Pressed on the rear of a motor's turning valve disc, this plate must keep the valve shut whichever of two ports carries 210 bar, without turning itself. From the disc's rear face, the housing has a 112 mm room (port A) to 7.5 mm, a 72 mm bore (port B) to 32 and a 48 mm bore to 50, where a drain channel and two check valves open at 43 mm; these three pressures must stay apart, with O-rings of 2.5 mm cord. The disc feeds port B through eight 8.6 mm holes at 31.2 mm radius; three springs of 10 mm diameter push with about 440 N in all at 44.5 mm radius, at 90, 210 and 330 degrees, and a 6 mm pin stands 6 mm out of the room's floor at the same radius, at 0 degrees. About 0.5 mm of axial float is wanted, and 3,000 plates a year.

The stepped back does the balancing. Port A pushes the plate shut on the ring from 36 to 49.5 mm radius, 3,626 mm². It pushes it open outside the front land, on about 3,450 mm². Port B closes on 2,262 mm² and opens on about 2,120. Either way the plate stays on the disc by 5 to 7%, without heavy friction.

Two raised lands, 25 to 27 and 35.5 to 38 mm in radius, enclose a gallery 4 mm deep. Twenty 5 mm holes carry port B from there to the back.

The O-rings must slide, so their grooves squeeze them by only 14%. A neck in the hub, 42 to 46 mm from the face, joins the drain channel to both check valves.

The flange is 6.5 mm thick; its back lies 7 mm from the face, 0.5 mm short of the housing floor. A 6.5 mm notch takes the pin. The plate is turned from 20MnCr5, hardened, ground on its diameters and lapped on the front.

The part in CadQuery (millimetres):

```python
"""Balance plate."""

import cadquery as cq

FIT = 0.04  # comes off the diameters of piston and hub
EDGE = 0.5
GROOVE_W = 3.4
DOWEL_D = 6
LANDS, LAND_H, GALLERY_H = (25, 27, 35.5, 38), 0.5, 4
BALANCE_D, BALANCE_T, PISTON_D, PISTON_L, HUB_D, HUB_L, HUB_BORE = 99, 7, 72, 17, 48, 49, 10
HUB_NECK_D, HUB_NECK = 42, (42, 46)  # the neck joins the drain channel to both check valves; the land behind it shuts them off from the hub's bore
RING_BACK, SLIDING_H = 4, 2.15  # from the piston's end or the hub's neck to its O-ring, of 80 Shore A, whose groove squeezes it lightly
PISTON_RING_Z, HUB_RING_Z = PISTON_L - RING_BACK, HUB_NECK[0] - RING_BACK
PASSAGES, PASSAGE_D, PASSAGE_R = 20, 5, 29.6
SPRING_R = 44.5
NOTCH = SPRING_R, BALANCE_D / 2 + 4, DOWEL_D + 0.5


def ring(bore, d, z0, z1):
    return cq.Workplane("XY", origin=(0, 0, z0)).circle(d / 2).circle(bore / 2).extrude(z1 - z0)


def radial_slot(inner, outer, width):
    return cq.Workplane("XY").center((inner + outer) / 2, 0).slot2D(outer - inner + width, width)


plate = ring(HUB_BORE, BALANCE_D, LAND_H, BALANCE_T)
plate = plate.union(ring(2 * LANDS[0], 2 * LANDS[3], 0, LAND_H))
for d, z, groove in ((PISTON_D, PISTON_L, PISTON_RING_Z), (HUB_D, HUB_L, HUB_RING_Z)):
    spigot = ring(HUB_BORE, d - FIT, BALANCE_T, z)
    spigot = spigot.faces(">Z").edges(cq.selectors.RadiusNthSelector(-1)).chamfer(EDGE)
    plate = plate.union(spigot)
    plate = plate.cut(ring(d - 2 * SLIDING_H, d, groove - GROOVE_W / 2, groove + GROOVE_W / 2))
plate = plate.cut(ring(HUB_NECK_D, HUB_D, *HUB_NECK))
plate = plate.cut(ring(2 * LANDS[1], 2 * LANDS[2], 0, GALLERY_H))
plate = plate.cut(
    cq.Workplane("XY").polarArray(PASSAGE_R, 0, 360, PASSAGES).circle(PASSAGE_D / 2).extrude(PISTON_L)
)
plate = plate.cut(radial_slot(*NOTCH).extrude(BALANCE_T))  # for the guide pin

result = plate
```
